This block ties the tops of two upright rods to two cross rods, at the right end of a printer's frame.

- Datum: the lead screw's axis at the height of the uprights' ends; x outward, y to the rear, z up.
- Uprights: 8 mm steel, at x 19.5, y ±40, ending at z 0.
- Cross rods: 8 mm steel, y ±24, z −6, coming from −x and ending at x 3.
- Lead screw: M8, top at z −10. It turns, may run out of true, and must not push on the frame.
- Below, a carriage rises to z −56 where y is under 2, and to z −33 where y is over 27.
- A print head passes under the inner rear edge; at x −21, y 22 it reaches z −13.
- Load: about 12 N down from the cross rods; the uprights must stay parallel.
- Room air, 15 to 30 °C; 6,000 a year.

Four rods meet here, and the frame is only as square as their sockets. All are 8.2 mm. The uprights end on the sockets' floors, so the weight goes straight into steel.

The front socket is 34 deep, in a leg that uses the room above the low part of the carriage. The rear one is 16 deep. A facet under the inner rear edge lifts the underside from z −16 to −12, because the head reaches −13 there.

Beside the uprights only 5.4 mm of wall is left for a screw. So M3 set screws run in trapped steel nuts instead of threads formed in plastic.

The lead screw's top stands in an 11 mm hole, 1.5 clear all round, so its run-out does not reach the frame.

The block is PLA, printed on its top face with the upright sockets vertical. The lying rod sockets have 45° roofs, so they need no support.

CAD program (OpenSCAD, mm):

```openscad
// Right corner. Its origin is on the lead screw's axis at the block's top face, 4 above the uprights' ends: z here is 4 less than in the brief.

$fn = 96;

LONG_ROD = 360;
SHORT_ROD = 270;
SOCKET_D = 8.2;
SOCKET_SPARE = 0.6;
LEAD_IN = 0.5;
PRESS = 0.06;
ROOF_RISE = 0.4;  // a bore that is printed lying has a roof at 45 degrees, this much higher than its circle
M3_CLEAR = 3.4;
M3_NUT_AF = 5.5;
M3_NUT_H = 2.4;
SCREW_X = 132;
POST_X = 19.5;
POST_Y = 40;
POST_Z = 2;
TOP_Z = 366;
TOP_T = 20;
TOP_LEG = 38;
TOP_ROD_Y = 24;
TOP_ROD_DOWN = 10;
TOP_SCREW_X = -6;
TOP_PLAN = [[-21, 22], [13, 49], [29, 44.5]];
LEG_EDGE = [[29, -18], [7, -45]];
LEG_SLOPE = 15;  // the leg's lower inner edge, and how much longer it is at the top
HEAD_RELIEF = [[-21, 9, -TOP_T], [-5, 33, -TOP_T], [-21, 22, 4 - TOP_T]];  // a facet underneath clears the head's crest
POST_SCREWS_DOWN = [30, 13];
SCREW_GUIDE_D = 11;
ROD_NUT_OUT = 4.3;  // each set screw runs in a trapped nut, this far from the rod's axis
SCREW_MOUTH = 1;
ROD_END = SHORT_ROD / 2 - SCREW_X;
eps = 0.01;

// A hole's cutter, up from the origin; its mouth may have a lead-in.
module bore(d, depth, lead_in = 0) {
    translate([0, 0, -eps]) {
        cylinder(d = d, h = depth + eps);
        if (lead_in > 0)
            cylinder(r1 = d / 2 + lead_in + eps, r2 = d / 2, h = lead_in + eps);
    }
}

// A lying bore's outline, raised toward -y, so that it is printed without support.
module roofed(d) {
    side = 0.98 * d / sqrt(8);
    top = d / 2 + ROOF_RISE;
    circle(d = d);
    polygon([
        [-side, 0], [-side, -side], [top - 2 * side, -top],
        [2 * side - top, -top], [side, -side], [side, 0]
    ]);
}

// Cuts along the plane through three points, and keeps what lies above it.
module facet(a, b, c) {
    n = cross(b - a, c - a);
    normal = n.z > 0 ? n : -n;
    size = 400;
    intersection() {
        children();
        translate(a)
            rotate([0, acos(normal.z / norm(normal)), atan2(normal.y, normal.x)])
                translate([-size / 2, -size / 2, 0])
                    cube(size);
    }
}

module hexagon(flats) {
    circle(r = flats / sqrt(3), $fn = 6);
}

// A nut's pocket with a point at the top, open downward.
module trap(flats, depth) {
    polygon([
        [flats / 2, -depth], [flats / 2, flats / sqrt(12)], [0, flats / sqrt(3)],
        [-flats / 2, flats / sqrt(12)], [-flats / 2, -depth]
    ]);
}

module plan() {
    polygon(concat(TOP_PLAN, [for (i = [2:-1:0]) [TOP_PLAN[i].x, -TOP_PLAN[i].y]]));
}

module block() {
    p0 = LEG_EDGE[0];
    p1 = LEG_EDGE[1];
    facet(HEAD_RELIEF[0], HEAD_RELIEF[1], HEAD_RELIEF[2]) {
        union() {
            facet([p0.x, p0.y, -TOP_LEG], [p1.x, p1.y, -TOP_LEG], [p0.x, p0.y + LEG_SLOPE, -TOP_T])
                translate([0, 0, -TOP_LEG])
                    linear_extrude(TOP_LEG - TOP_T + eps) plan();
            translate([0, 0, -TOP_T])
                linear_extrude(TOP_T) plan();
        }
    }
}

module corner_block() {
    nut_back = ROD_NUT_OUT + M3_NUT_H;
    face_x = TOP_PLAN[2].x;
    socket_x = TOP_PLAN[0].x;

    difference() {
        block();

        for (i = [0, 1]) {
            way = [-1, 1][i];
            low = [TOP_LEG, TOP_T][i];
            down = POST_SCREWS_DOWN[i];

            translate([POST_X, way * POST_Y, -low])
                bore(SOCKET_D, POST_Z + LONG_ROD - TOP_Z + low, LEAD_IN);
            translate([face_x, way * POST_Y, -down])
                rotate([0, -90, 0])
                    bore(M3_CLEAR, face_x - POST_X, SCREW_MOUTH);
            translate([POST_X, way * POST_Y, -down])
                rotate([90, 0, 90])
                    linear_extrude(nut_back)
                        trap(M3_NUT_AF - PRESS, low - down + eps);

            translate([socket_x - eps, way * TOP_ROD_Y, -TOP_ROD_DOWN])
                rotate([90, 0, 90])
                    linear_extrude(ROD_END + SOCKET_SPARE - socket_x + eps)
                        roofed(SOCKET_D);

            translate([TOP_SCREW_X, way * TOP_ROD_Y, 0]) {
                rotate([180, 0, 0])
                    bore(M3_CLEAR, TOP_ROD_DOWN, SCREW_MOUTH);
                translate([0, 0, -TOP_ROD_DOWN - eps])
                    linear_extrude(nut_back + eps)
                        hexagon(M3_NUT_AF - PRESS);
                // the nut comes in from below, ahead of the rod
                translate([0, 0, -TOP_LEG - eps])
                    linear_extrude(TOP_LEG - TOP_ROD_DOWN + eps)
                        hexagon(M3_NUT_AF + 0.4);
            }
        }

        // loose guide for the screw's top
        translate([0, 0, -TOP_LEG])
            bore(SCREW_GUIDE_D, TOP_LEG - TOP_T / 2);
    }
}

corner_block();
```
